- Closes the left end of an instrument's bent cover and gives service access to what stands behind it.
- Datum: the cover's rear outer face and the chassis' top.
- The cover is 2.28 mm aluminium, 518 deep and 160.2 high. Its top is flat for 340, then falls at 25° to the front. The three upper bends have an outside radius of 12.7, the two at the lips 4.6. Lips 24 wide lie on the chassis at front and rear.
- Behind the wall stand a power supply, 98 to 227 from the rear, and a circuit board, 272 to 452.
- A sheet-metal hood screens the supply and the mains parts from the opening. It runs from 28 to 246 from the rear, is 56 high at the wall and stands 3.7 behind the wall's inner face, so nuts and screw ends must stay within that gap.
- A removable flat panel will follow this part's opening, lapping it by 15 all round.
- An M4 earth stud is needed 72 from the rear and 90 up.
- Lab bench, with splashes of dilute acid.
- 200 a year are needed.

This is a flat plate, so laser cutting gives its whole form without tools. I use the cover's own 2.28 mm 5052-H32, because the two are welded together and coated as one. The outline is the cover's inner section, and between the lips it reaches down to 0.3 mm above the chassis.

The opening runs from 100 to 440 mm, over nearly all of the supply and the board, and from 18 to 137 mm high. Its front corner is cut off at 25°, parallel to the console. That leaves a band of about 21 mm under the top and the slope, enough for the panel's 15 mm lap.

Seven 5.4 mm holes, 8 mm outside the opening, take press-in M4 nuts, since the sheet is too thin for a good thread. An eighth hole takes the earth stud. The edges are broken by 0.2 mm, as hands reach through here.

The model, in CadQuery:

```python
"""Left side. It lies on its outer face: x runs forward from the cover's rear outer face, y up from the chassis' top, z into the instrument."""

import math
import cadquery as cq

sheet = 2.28  # 0.090 inch aluminium
skin_r = 12.7  # outside radius of all covers
edge_break = 0.2  # on cut edges that a hand meets; pieces too long for the tumbler are brushed to it
clinch_hole = {3: 4.2, 4: 5.4}
chassis_t = 4.76  # 3/16 inch aluminium
foot_h = 10
base_z = foot_h + chassis_t
base_d = 518
deck_z = 175
deck_d = 340
base_h = deck_z - base_z
console_angle = 25
slope = math.radians(console_angle)
front_h = base_h - (base_d - deck_d) * math.tan(slope)
lip, lip_r = 24, 2 * sheet
base_outline = [(0, 0), (base_d, 0), (base_d, front_h), (deck_d, base_h), (0, base_h)]
side_stud = (72, 90)
hatch_y0, hatch_y1, hatch_knee, hatch_h0, hatch_h1 = 100, 440, 335, 18, 137
hatch_r = 6
panel_screw_gap = 8
panel_screws = [*[(y, hatch_h0 - panel_screw_gap) for y in (120, 270, 420)], *[(y, hatch_h1 + panel_screw_gap) for y in (120, 320)],
                (hatch_y0 - panel_screw_gap, 78), (hatch_y1 + panel_screw_gap, 55)]


def side_blank():
    """Fills the cover's end and reaches down to the chassis between its lips."""
    tongue = (
        cq.Workplane("XY")
        .box(base_d - 2 * lip - 1, sheet, sheet, centered=(True, False, False))
        .translate((base_d / 2, 0.3, 0))
    )
    return (
        cq.Workplane("XY")
        .polyline(base_outline).close()
        .offset2D(-sheet)
        .extrude(sheet)
        .edges("|Z and (not <Y)").fillet(skin_r - sheet)
        .edges("|Z and <Y").fillet(lip_r - sheet)
        .union(tongue)
    )


def hatch():
    front = hatch_h1 - (hatch_y1 - hatch_knee) * math.tan(slope)
    return (
        cq.Workplane("XY")
        .polyline([(hatch_y0, hatch_h0), (hatch_y1, hatch_h0), (hatch_y1, front), (hatch_knee, hatch_h1), (hatch_y0, hatch_h1)])
        .close()
        .extrude(sheet)
        .edges("|Z").fillet(hatch_r)
    )


brushed = True

side = side_blank().cut(hatch())
if brushed:
    side = side.faces("<Z or >Z").edges().chamfer(edge_break)

result = (
    side.faces(">Z").workplane(origin=(0, 0, 0))
    .pushPoints(panel_screws).hole(clinch_hole[4])
    .pushPoints([side_stud]).hole(4)
)
```
